We need the seal between a titanium bipolar plate's hydrogen face and a membrane frame. It keeps 16 bar of hydrogen from the room and the water ports, and must ring every port.

In mm from the plate's centre: ports 85 × 99 at (±333.5, ±138) and 85 × 57 at (±333.5, ±39), with 21 of flat web round each. The ports' corners toward the plate's short edges have a radius of 30, except the small ports' corners beside y 0, which have 2 like all the rest. Water uses the lower-left and upper-right ports; there the plate is backed for a seal line at x −257 and +257. Hydrogen uses the others. It leaves through tunnels in corrugated metal strips under your seal, centred at (−280.5, 39), (−280.5, 138), (280.5, −39) and (280.5, −138). Each strip is 48 long, 2.4 wide, 0.65 high at its crests and 0.4 in its troughs.

Ribs fill the plate to x ±248 and y ±194. The frame stops hard on the plate, but from the ribs to the hydrogen ports it stands 0.3 clear to let the gas through. Its recess follows your outline, with the floor 1.6 above the plate throughout. Water is at 65 °C. Yearly need: 20,000.

EPDM stands hot water, and I injection mould it straight onto the plate, so that a long, thin network never has to be handled loose.

The lines run down the middle of the webs, 10.5 mm from the port edges, and close a loop round every port. The loops reach in to x 257 at the water ports and 280.5 at the hydrogen ports.

The base is 2.4 mm wide and 1 mm high. That is the strips' width, so the mould's walls shut the tunnel ends while rubber flows over the corrugations. On it stands a rounded lip 1.6 mm wide, 2 mm high in all. The 1.6 mm recess squeezes it by 20%. Over a strip there is less rubber for the same 0.4 mm, so squeeze is 25% at the troughs and 30% at the crests.

The lip keeps one width even where the base widens at junctions. Gas pushes the seal sideways with 1.6 MPa × 1.6 mm = 2.6 N/mm, which the recess wall takes.

The part in CadQuery (millimetres):

```python
"""Cathode seal."""

from math import asin, atan2, cos, sin
import cadquery as cq

LENGTH = 794
WIDTH = 417
FLUIDS = ("water", "hydrogen")
WEB, PORT_L, SMALL_W, LARGE_W = 21, 85, 57, 99
PORT_R = 30
PORT_OUT = LENGTH / 2 - WEB
PORT_IN = PORT_OUT - PORT_L
SMALL_Y = (WEB + SMALL_W) / 2
LARGE_Y = WIDTH / 2 - WEB - LARGE_W / 2
BLOCK_H = 60  # how far the block that cuts room for a gas bridge reaches below the seal
SEAL_W, SEAL_CORNER_R, SEAL_BLEND_R, SEAL_FIELD_R = 2.4, 9, 8, 3
SEAL_H, SEAL_BASE_H = 2, 1  # squeezed 20% in the frame's 1.6 deep recess, and under 30% over a gas bridge (a corrugated strip)
LIP_W, LIP_R, LIP_CORNER_R = 1.6, 0.6, 0.7  # one width, also across the base's wide junctions
SEAL_OFFSET, LOOP_REACH = WEB / 2, 23.5
SHORT_LOOP_X = PORT_IN - SEAL_OFFSET
LONG_LOOP_X = SHORT_LOOP_X - LOOP_REACH
SEAL_X, SEAL_Y, LEG_Y = LENGTH / 2 - SEAL_OFFSET, WIDTH / 2 - SEAL_OFFSET, WEB + SMALL_W
BRIDGE_T, TUNNEL_COUNT, TUNNEL_PITCH, TUNNEL_H, TUNNEL_WALL_W = 0.4, 12, 4, 0.25, 1
BRIDGE_L = TUNNEL_COUNT * TUNNEL_PITCH


def port_outlines(fluid, grow, inner_x, corner_r):
    """Corners (x, y, radius) of the seal loops round a fluid's four ports."""
    outer_x, big_r = PORT_OUT + grow, PORT_R + grow
    hand = 1 if fluid == "water" else -1
    outlines = []
    for middle, width, low_r in ((SMALL_Y, SMALL_W, corner_r), (LARGE_Y, LARGE_W, big_r)):
        low, high = middle - width / 2 - grow, middle + width / 2 + grow
        corners = [(inner_x, low, corner_r), (outer_x, low, low_r), (outer_x, high, big_r), (inner_x, high, corner_r)]
        outlines += [[(side * hand * x, side * y, r) for x, y, r in corners] for side in (1, -1)]
    return outlines


def rounded(corners, height):
    """A block from corners (x, y, radius)."""
    block = cq.Workplane().polyline([(x, y) for x, y, _ in corners]).close().extrude(height)
    for x, y, r in corners:
        block = block.edges("|Z").edges(cq.selectors.NearestToPointSelector((x, y, height / 2))).fillet(r)
    return block


def bridge_room():
    """A block whose top is the front face of the gas bridge, with its tunnels along X."""
    turn, flat = 2 * atan2(TUNNEL_H, TUNNEL_WALL_W), TUNNEL_PITCH / 4 - TUNNEL_WALL_W / 2
    radius, skin = TUNNEL_WALL_W / 2 / sin(turn), BRIDGE_T / 2
    brow_x, brow_y = (radius - skin) * sin(turn), (radius - skin) * (1 - cos(turn))
    foot_x, foot_y = (radius + skin) * sin(turn), (radius + skin) * (1 - cos(turn))
    profile = (
        cq.Workplane("YZ", origin=(-SEAL_W, 0, 0))
        .moveTo(-BRIDGE_L / 2, -BLOCK_H)
        .lineTo(-BRIDGE_L / 2, BRIDGE_T)
    )
    for _ in range(TUNNEL_COUNT):
        profile = (
            profile.line(flat, 0)
            .tangentArcPoint((brow_x, brow_y))
            .tangentArcPoint((foot_x, foot_y))
            .line(2 * flat, 0)
            .tangentArcPoint((foot_x, -foot_y))
            .tangentArcPoint((brow_x, -brow_y))
            .line(flat, 0)
        )
    return profile.lineTo(BRIDGE_L / 2, -BLOCK_H).close().extrude(2 * SEAL_W)


def scalloped(grow, height):
    """The block inside the outer seal line, which runs round each port in a lobe, grown by a distance."""
    lobe, blend = PORT_R + SEAL_OFFSET, SEAL_BLEND_R + SEAL_W / 2
    turn = asin(lobe / (lobe + blend))
    x = SEAL_X - lobe + (lobe + grow) * cos(turn)
    y = LEG_Y - lobe + (lobe + grow) * sin(turn)
    return (
        cq.Workplane()
        .moveTo(SEAL_X + grow, 0)
        .lineTo(SEAL_X + grow, LEG_Y - lobe)
        .tangentArcPoint((x, y), relative=False)
        .tangentArcPoint((x, 2 * LEG_Y - y), relative=False)
        .tangentArcPoint((SEAL_X + grow, LEG_Y + lobe), relative=False)
        .lineTo(SEAL_X + grow, SEAL_Y - lobe)
        .tangentArcPoint((SEAL_X - lobe, SEAL_Y + grow), relative=False)
        .lineTo(0, SEAL_Y + grow)
        .lineTo(0, 0)
        .close()
        .extrude(height)
        .mirror("XZ", union=True)
        .mirror("YZ", union=True)
    )


def network(lines, width, height):
    """A band of one width round the outside and along the lines, which repeat after a half turn."""
    windows = scalloped(-width / 2, height)
    blends = [edge.Center() for edge in windows.edges("|Z").vals()]
    for line in lines:
        for (x0, y0), (x1, y1) in zip(line, line[1:]):
            legs = (
                cq.Workplane()
                .pushPoints([(side * (x0 + x1) / 2, side * (y0 + y1) / 2) for side in (1, -1)])
                .rect(abs(x1 - x0) + width, abs(y1 - y0) + width)
                .extrude(height)
            )
            windows = windows.cut(legs)
    windows = (
        windows.edges("|Z")
        .filter(lambda edge: all(edge.Center() != blend for blend in blends))
        .fillet(LIP_CORNER_R)
    )
    return scalloped(width / 2, height).cut(windows)


def cathode_base(width, height):
    # Every port has a closed loop: long for water, short for hydrogen
    half = width / 2
    field_end = [(half - SHORT_LOOP_X, SEAL_Y - half, SEAL_FIELD_R), (half - SHORT_LOOP_X, half, SEAL_FIELD_R),
                 (half - LONG_LOOP_X, half, half), (half - LONG_LOOP_X, half - SEAL_Y, SEAL_FIELD_R)]
    windows = [field_end + [(-x, -y, r) for x, y, r in field_end]]
    for fluid, x in zip(FLUIDS, (LONG_LOOP_X, SHORT_LOOP_X)):
        windows += port_outlines(fluid, SEAL_OFFSET - half, x + half, SEAL_CORNER_R)
    base = scalloped(half, height)
    for window in windows:
        base = base.cut(rounded(window, height))
    return base


def cathode_bead():
    """A base on z = 0 and a rounded lip, rising to the front."""
    lips = [[(SEAL_X, 0), (LONG_LOOP_X, 0), (LONG_LOOP_X, SEAL_Y)], [(SEAL_X, LEG_Y), (LONG_LOOP_X, LEG_Y)],
            [(SHORT_LOOP_X, 0), (SHORT_LOOP_X, -SEAL_Y)], [(SEAL_X, -LEG_Y), (SHORT_LOOP_X, -LEG_Y)]]
    lip = network(lips, LIP_W, SEAL_H).faces(">Z").edges().fillet(LIP_R)
    return lip.union(cathode_base(SEAL_W, SEAL_BASE_H))


GAS_BRIDGES = [(side * SHORT_LOOP_X, -side * y) for side in (-1, 1) for y in (LARGE_Y, SMALL_Y)]

cathode, room = cathode_bead(), bridge_room()
for x, y in GAS_BRIDGES:
    cathode = cathode.cut(room.translate((x, y, 0)))

result = cathode
```
